A tray post on our cargo drone is a plain aluminium tube, 28 mm outside and 25 mm inside, with a 3 mm cross hole 18 mm from each end. It needs a threaded end piece; at eight per aircraft, that is 320 a year.

Call the outer end face zero. It bears on a flat plate, and 3 mm of height is reserved between plate and tube. An M5 screw comes in on the axis and reaches up to 8.5 mm past the face. It is tightened to 6 N m, about 6 kN. In service the joint sees 70 N of pull and 267 N of push. It must not turn in the tube while the screw is tightened. Every gram counts, and it gets wet.

The screw's tension is the real load here, so the thread comes first: M5, 12 mm deep, which takes the full 8.5 mm of screw. It is blind, so no water gets into the tube this way.

The piece is turned from 6061-T6 bar, tapped, cross-drilled and anodised. A flange 28 mm across and 3 mm thick fills the reserved height and bears over the tube's full width.

The shank is 24.75 mm across, which leaves a thin gap for epoxy in the 25 mm bore, and it has a lead-in. A 3 mm cross hole, 21 mm from the face, meets the tube's holes. The pin stops the piece from turning and backs up the bond.

The inner end has a pocket, 19 mm wide and 9 mm deep. It saves about 7 g and leaves a 2.9 mm wall for the pin.

The part in CadQuery (millimetres):

```python
"""Post insert."""

import math
import cadquery as cq

PITCH = {3: 0.5, 4: 0.7, 5: 0.8, 6: 1.0}
PLUG_PLAY = 0.25
PIN_D = 3
POST_D = 28
POST_WALL, INSERT_FLANGE, INSERT_LENGTH, INSERT_THREAD, INSERT_PIN = 1.5, 3, 26, 12, 21
INSERT_POCKET = (19, 9)  # lightens the inner end


def tapped(d, depth):
    """A blind tapped hole down from z = 0: thread at its major diameter, the tap drill three pitches deeper, and the drill's point."""
    core, bottom = (d - PITCH[d]) / 2, depth + 3 * PITCH[d]
    return (
        cq.Workplane("XZ")
        .polyline([(0, 0), (d / 2, 0), (d / 2, -depth), (core, -depth), (core, -bottom), (0, -bottom - core * math.tan(math.radians(31)))])
        .close()
        .revolve(360, (0, 0, 0), (0, 1, 0))
    )


def tube_end(d, wall, flange, length, cross_z, cross_d):
    """A turned end for a tube: its face at z = 0, the shank below with a lead-in and a cross hole."""
    shank = (d - 2 * wall - PLUG_PLAY) / 2
    end = (
        cq.Workplane("XZ")
        .polyline([(0, 0), (0, -length), (shank - 0.6, -length), (shank, 0.6 - length), (shank, -flange), (d / 2, -flange), (d / 2, 0)])
        .close()
        .revolve(360, (0, 0, 0), (0, 1, 0))
    )
    cross = cq.Workplane("XZ").center(0, -cross_z).circle(cross_d / 2).extrude(d, both=True)
    return end.cut(cross)


blank, hole = tube_end(POST_D, POST_WALL, INSERT_FLANGE, INSERT_LENGTH, INSERT_PIN, PIN_D), tapped(5, INSERT_THREAD)
pocket = cq.Workplane("XY", origin=(0, 0, -INSERT_LENGTH)).circle(INSERT_POCKET[0] / 2).extrude(INSERT_POCKET[1])

result = blank.cut(hole).cut(pocket)
```
